Design the left side plate of a hydraulic manipulator's upper arm. It works with an opposite plate, 88.9 mm away. x runs from the shoulder pin toward the elbow pin, z upward, in mm.

- 20 mm pins: shoulder (0, 0), elbow (680, 0), shoulder cylinder (313, -60), elbow cylinder (365, -60).
- Each cylinder pushes with up to 64.5 kN, shared by both plates.
- A spacer bar between the plates, 440 mm long and 25.4 mm high, is centred on (340, 47). It has M10 threads at x = 150, 275, 405 and 530, and 8 mm dowels at x = 212 and 468.
- The shoulder cylinder's rod swings between the plates below the shoulder pin and wants cover from knocks.
- Salt water to 3,000 m; arm weight counts against the payload. The maker's router takes 1 m. Yearly need: 40.

Half of 64.5 kN on a 20 mm pin gives 32,250 / (20 × 19.05) = 85 MPa in 19.05 mm plate, which 6061-T6 carries. Thinner plate would load the holes more, so weight comes off elsewhere: ten slanted pockets, 11 mm deep, leave a floor of 8 mm. They stay at least 20 mm from every pin hole.

The plate is 764 mm long, within the router's reach, and outline and pockets are cut from one side. The ends are rounded to 42 mm round the pivots. The back rises gently over the spacer bar. The belly hangs deepest near the shoulder, where it stands beside the cylinder's rod.

Four M10 screws sit in counterbores 8 mm deep. They only clamp; the two dowels fix the position. Their holes are reamed through plate and bar together, so that the pin holes of both plates stay in line.

Each pin hole has a 0.5 mm lead-in on the outside. Hard anodising protects the plate from wear and sea.

The model, in build123d:

```python
"""Upper arm left. It lies on z = 0 with its outside up. The brief's x and z are drawn as x and y, and the mirror at the end turns y downward."""

import math
from build123d import *

UP = (0, 0, 1)
DOWN = (0, 0, -1)
ON_BASE = (Align.CENTER, Align.CENTER, Align.MIN)
CLEAR = {3: 3.4, 4: 4.5, 6: 6.6, 8: 9, 10: 11, 12: 13.5, 16: 17.5}  # ISO 273 medium
UPPER_ARM = 680
PIVOT_D = 20
LEAD_IN = 0.5
CHEEK = 19.05
BIG_HUB_R = 42
SPINE_AT = (340, 47)
SPINE_SCREWS = (-190, -65, 65, 190)
SPINE_DOWEL, SPINE_DOWELS = (8, 30), (-128, 128)  # reamed through cheeks and spine together, with mandrels in the pivots' holes
UPPER_OUTLINE = [(110, 64), (300, 80), (570, 64)], [(400, -88), (290, -92), (165, -160), (120, -150)]  # back, belly
UPPER_POCKETS = [(75, -62, 8), (122, -105, 22), (169, -120, 22), (216, -92, 22), (263, -62, 22), (325, -22, 22), (420, -52, 22), (467, -45, 22), (514, -38, 22), (561, -30, 22)]  # x, z from, z to
POCKET_W, POCKET_SLANT, POCKET_DEPTH = 36, 0.15, 11
ARM_CLIPS = {"base": [(-200, 0)], "upper arm": [(240, 47), (440, 47)], "forearm": [(170, -31), (250, -31)], "pitch link": [(130, -20)]}  # screws of the hose clips along the arm; the left plate has none
SHOULDER_ANCHOR = (313, -60)
ELBOW_ANCHOR = (365, -60)


def hole(at, way, d, depth):
    with Locations(Plane(at, z_dir=way)):
        Cylinder(d / 2, depth, align=ON_BASE, mode=Mode.SUBTRACT)


def lead_in(at, way, d):
    with Locations(Plane(at, z_dir=way)):
        Cone(d / 2 + LEAD_IN, d / 2, LEAD_IN, align=ON_BASE, mode=Mode.SUBTRACT)


def pin_hole(at, way, d, depth):
    hole(at, way, d, depth)
    lead_in(at, way, d)


def outline(*corners):
    """A closed outline. A corner is (u, v), (u, v, radius) if rounded, or (u, v, radius, "hub") where it wraps a circle, anticlockwise."""
    def tangent(a, b):
        ra, rb = (c[2] if len(c) == 4 else 0 for c in (a, b))
        run = Vector(*b[:2]) - Vector(*a[:2])
        normal = run.normalized().rotate(Axis.Z, -math.degrees(math.acos((ra - rb) / run.length)))
        return Vector(*a[:2]) + normal * ra, Vector(*b[:2]) + normal * rb

    sides = [tangent(a, b) for a, b in zip(corners, corners[1:] + corners[:1])]
    with BuildSketch() as shape:
        with BuildLine():
            for k, (start, end) in enumerate(sides):
                if len(corners[k]) == 4:
                    TangentArc(sides[k - 1][1], start, tangent=sides[k - 1][1] - sides[k - 1][0])
                Line(start, end)
        make_face()
        for corner in corners:
            if len(corner) == 3:
                fillet(shape.vertices().sort_by_distance((*corner[:2], 0))[0], corner[2])
    return shape.sketch


def hub(centre, radius):
    return (*centre, radius, "hub")


def upward(sketch, z0, z1, mode=Mode.ADD):
    extrude(Plane.XY.offset(z0) * sketch, z1 - z0, dir=UP, mode=mode)


side = 1

back, belly = UPPER_OUTLINE
with BuildPart() as cheek:
    upward(outline(hub((0, 0), BIG_HUB_R), *[(*p, 30) for p in belly[::-1]], hub((UPPER_ARM, 0), BIG_HUB_R), *[(*p, 100) for p in back[::-1]]), 0, CHEEK)
    for x, low, high in UPPER_POCKETS:
        left, right = x - POCKET_W / 2, x + POCKET_W / 2
        corners = [(left, low), (right, low), (right, high), (left, high)]
        upward(outline(*[(u + POCKET_SLANT * v, v, 7) for u, v in corners]), CHEEK - POCKET_DEPTH, CHEEK, Mode.SUBTRACT)
    for at in ((0, 0), (UPPER_ARM, 0), SHOULDER_ANCHOR, ELBOW_ANCHOR):
        pin_hole((*at, CHEEK), DOWN, PIVOT_D, CHEEK)
    for x in SPINE_DOWELS:
        hole((SPINE_AT[0] + x, SPINE_AT[1], 0), UP, SPINE_DOWEL[0], CHEEK)
    for x in SPINE_SCREWS:
        hole((SPINE_AT[0] + x, SPINE_AT[1], 0), UP, CLEAR[10], CHEEK)
        hole((SPINE_AT[0] + x, SPINE_AT[1], CHEEK), DOWN, 18, 8)
    if side > 0:
        mirror(about=Plane.XZ, mode=Mode.REPLACE)
    else:
        for at in ARM_CLIPS["upper arm"]:
            hole((*at, 0), UP, 6, CHEEK)

result = cheek.part
```
